Should a lift run past its lower end, one pillar must catch it, softly at first; 150 are needed a year, for dry air up to 80 °C. It stands on an aluminium base with an M6 thread 14 mm deep, whose axis is 10.8 mm from the base's edge and 12.8 mm from a bearing flange 21 mm high. The lift's flat underside is 78 mm above the base at the lower end of its stroke, may sink 3 mm more, and arrives at 42 mm/s with up to 2.65 kN (2.2 kN from the drive and 0.45 kN of weight); it first meets a bought rubber buffer, 15 mm in diameter and 15 mm high, with an M4 stud 10 mm long.

Rubber alone would let the lift sink too far under 2.65 kN, so the buffer stands in a cup. Its floor is at 63 mm, which brings the rubber's top to 78, and its rim is at 75. After 3 mm the metal rim takes the load.

Squeezed from 15 to 12 mm, the rubber swells to about 15 x √(15/12) = 16.8 mm, and the cup's 18 mm bore leaves room for that. The cup's wall is the weakest section: 2650 N / 126 mm² = 21 MPa, little for 304.

The pillar is turned from 22 mm bright bar, which passes the bearing flange by 1.8 mm. At the foot it narrows to 15 mm, because the full diameter would overhang the base's edge. An M6 stud 12 mm long is turned on. The spanner flats, 19 mm across, start at 30 mm, above the flange.

The part in FreeCAD (millimetres):

```python
"""Stop pillar. The lower stop, under the lifting plate."""

import FreeCAD as App
import Part
from FreeCAD import Vector

SIDES = (-1, 1)
PITCH = {3: 0.5, 4: 0.7, 5: 0.8, 6: 1, 8: 1.25, 10: 1.5}
THREAD_RELIEF = 2
BELLOWS_L = 155
END_RING_H = 10
SUPPORT_H = 53
Z_SUPPORT = -BELLOWS_L - 2 * END_RING_H
Z_BEARING = Z_SUPPORT - SUPPORT_H
CLAMP_T = 12
CHEEK_H = 133
Z_LIFTING = Z_BEARING - CLAMP_T - CHEEK_H
LIFTING_T = 18
Z_NUT = Z_LIFTING - LIFTING_T
Z_SCREW = -448
FIXED_BEARING = (12, 55, 25)
FIXED_RECESS = 4
Z_FIXED_SEAT = Z_SCREW - FIXED_BEARING[2]
Z_LIFT_BASE = Z_FIXED_SEAT + FIXED_RECESS
BUFFER_D = 15
BUFFER_H = 15
BUFFER_TAP = 12
PILLAR_STUD, PILLAR_FLATS = (6, 12), (19, 30, 12)  # thread and length; across, from and long
PILLAR_D, PILLAR_CUP, BUFFER_STROKE = 22, 18, 3


def section(points):
    """Half a section to revolve, as (radius, height)."""
    corners = [Vector(x, 0, z) for x, z in points]
    return Part.Face(Part.makePolygon(corners + corners[:1]))


def drill(places, d, depth):
    return [Part.makeCylinder(d / 2, depth, p - Vector(0, 0, depth)) for p in places]


def core(d):
    return round(d - PITCH[d] + 0.01, 1)


def tap(places, d, depth):
    """Blind tapped holes, with the core hole three pitches deeper."""
    return drill(places, d, depth) + drill(places, core(d), depth + 3 * PITCH[d])


def relief(r, shoulder, way, width, depth):
    """The corners of a groove in a shaft of radius r, from that side (1: above) to its shoulder."""
    return [(r, shoulder + way * width), (r - depth, shoulder + way * width), (r - depth, shoulder)]


def stud(d, length):
    """The corners of a stud under a shoulder at z = 0."""
    r, depth = d / 2, round(0.7 * PITCH[d], 1)
    return [(0, -length), (r - depth, -length), (r, depth - length), *relief(r, 0, -1, THREAD_RELIEF, depth)]


def spanner_flats(across, start, length):
    return [Part.makeBox(across, 2 * across, length, Vector(i * across - across / 2, -across, start)) for i in SIDES]


floor = Z_NUT - BUFFER_H - Z_LIFT_BASE
foot_stud = PILLAR_STUD

r, foot, rim = PILLAR_D / 2, BUFFER_D / 2, floor + BUFFER_H - BUFFER_STROKE
profile = section([*stud(*foot_stud), (foot, 0), (r, r - foot), (r, rim), (0, rim)])
pillar = profile.revolve(Vector(0, 0, 0), Vector(0, 0, 1), 360)
pillar = pillar.cut(drill([Vector(0, 0, rim)], PILLAR_CUP, rim - floor))
pillar = pillar.cut(spanner_flats(*PILLAR_FLATS))
pillar = pillar.cut(tap([Vector(0, 0, floor)], 4, BUFFER_TAP))

result = pillar
Part.show(result)
```
